A quadcopter's camera housing needs a front plate that looks like a three-lens camera although only one lens works, 200,000 times a year. It goes into a recess 1.1 mm deep which, measured from the centre line and the head's tilt axis, has its floor edge 9.9 mm down, is 6.8 mm to each side at 9.5 mm down, 7.5 mm at 0.5 mm down, 9.8 mm at 8.1 mm up and 8.3 mm at 10.4 mm up, and is open at the top, where the housing's edge dips from 10.8 mm at the corners to 9.3 mm in the middle. The real lens has a 6 mm barrel, 2.7 mm below the axis and flush with the housing's front, 19.5 mm ahead of the axis; the head swings down with the ground 25 mm away, and the plate carries no load but a finger's touch.

Since the plate is all appearance, one black ABS moulding carries every ring, and it is glued into the recess. It is 1.1 mm thick, as deep as the recess. The clearance at the sides is 0.1 mm from the widest part upward and grows to 0.24 mm at the lower corners. Above the widest part the plate's sides lean in as the recess's do, by 0.66 mm for each millimetre of height, which puts the two upper corners 8.14 mm from the centre line; at 8.29 mm they would overlap the recess's sides by 0.03 mm.

The working lens looks through a 6.2 mm hole inside an 8.6 mm ring. Two 6.8 mm rings stand above it, 5.4 mm either side of the centre, each with a shallow dome and a dimple in place of glass. All three rise 0.4 mm and are dished inward. They reach 22.1 mm from the tilt axis at most, so they stay clear of the ground.

A border 0.55 mm wide and 0.25 mm high frames the sides and the bottom; the top is left open and follows the housing's dip. The lower edge ends 1.8 mm above the recess's own edge. The gate is there, where the housing's rim hides it.

CAD program (FreeCAD, mm):

```python
"""Camera face."""

import math

import FreeCAD as App
import Part
from FreeCAD import Vector

WALL = 1.1
GAP = 0.1
FACE_Y = -19.5
HEAD_FACE = [(0, -11), (7.8, -10.5), (8.6, -0.7), (11.0, 8.3), (9.5, 10.8), (0, 9.3)]
LENS_Z, LENS_D, DUMMY_AT, DUMMY_D = -2.7, 8.6, (5.4, 6.3), 6.8
FACE_SILL = 1.7
CAMERA_BARREL = 6


def lean(height, angle):
    return abs(height) * math.tan(math.radians(angle))


def whole(half):
    """A half outline and its mirror image across x = 0."""
    return [*half, *((-x, z) for x, z in reversed(half) if x)]


def both(points):
    return [(s * x, y) for x, y in points for s in (1, -1)]


def inset(points, d):
    """The counterclockwise outline moved inward by d."""
    at = [Vector(x, y, 0) for x, y in points]
    out = []
    for a, b, c in zip(at[-1:] + at[:-1], at, at[1:] + at[:1]):
        u, v = (b - a).normalize(), (c - b).normalize()
        moved = b + Vector(-u.y - v.y, u.x + v.x, 0) * (d / (1 + u.dot(v)))
        out.append((moved.x, moved.y))
    return out


def pin(d, at, z0, z1, draft=0):
    """A round of diameter d at z0, drawn to z1 and narrowing by the draft on the way."""
    # at is (x, z), height is -y
    base = Vector(at[0], -z0, at[1])
    way = Vector(0, -1 if z1 > z0 else 1, 0)
    height = abs(z1 - z0)
    if draft:
        return Part.makeCone(d / 2, d / 2 - lean(height, draft), height, base, way)
    return Part.makeCylinder(d / 2, height, base, way)


def head_outline(half, y):
    """Straight flanks, and a top and bottom that bow."""
    at = [Vector(x, y, z) for x, z in whole(half)]
    edges = [Part.Arc(at[9], at[0], at[1]).toShape()]
    edges += [Part.LineSegment(at[k], at[k + 1]).toShape() for k in (1, 2, 3)]
    edges.append(Part.Arc(at[4], at[5], at[6]).toShape())
    edges += [Part.LineSegment(at[k], at[k + 1]).toShape() for k in (6, 7, 8)]
    return Part.Wire(edges)


def face_plan(grow=0, rise=0, sill=0):
    """The face plate's half outline: inside the rim at the sides and below, flush above."""
    foot, heel, *lower = inset(whole(HEAD_FACE), WALL + GAP - grow)[:4]
    (x, z), top = lower[-1], HEAD_FACE[4][1] - 0.3 + rise
    # above the widest part the sides lean in as the recess's do
    return [(0, foot[1] + sill), (heel[0], heel[1] + sill), *lower, (x - 0.66 * (top - z), top), (0, HEAD_FACE[5][1] + 2 * rise)]


def make_camera_face():
    front = -FACE_Y
    rings = [((0, LENS_Z), LENS_D), *((at, DUMMY_D) for at in both([DUMMY_AT]))]
    face = Part.Face(head_outline(face_plan(sill=FACE_SILL), FACE_Y - 0.25)).extrude(Vector(0, WALL + 0.25, 0))
    field = face_plan(-0.55, 2, FACE_SILL)
    face = face.cut(Part.Face(head_outline(field, FACE_Y)).extrude(Vector(0, -1, 0)))
    for at, d in rings:
        face = face.fuse(pin(d, at, front - 0.5, front + 0.4, 5)).removeSplitter()
        face = face.cut(pin(d - 1.3, at, front + 0.4, front + 0.05, 30))
    for at in both([DUMMY_AT]):
        face = face.fuse(pin(DUMMY_D - 2.8, at, front, front + 0.3, 50)).removeSplitter()
        face = face.cut(pin(1.8, at, front + 0.3, front + 0.1, 45))
    face = face.cut(pin(CAMERA_BARREL + 0.2, (0, LENS_Z), front - 2, front + 1))
    return face.removeSplitter()


result = make_camera_face()
Part.show(result)
```
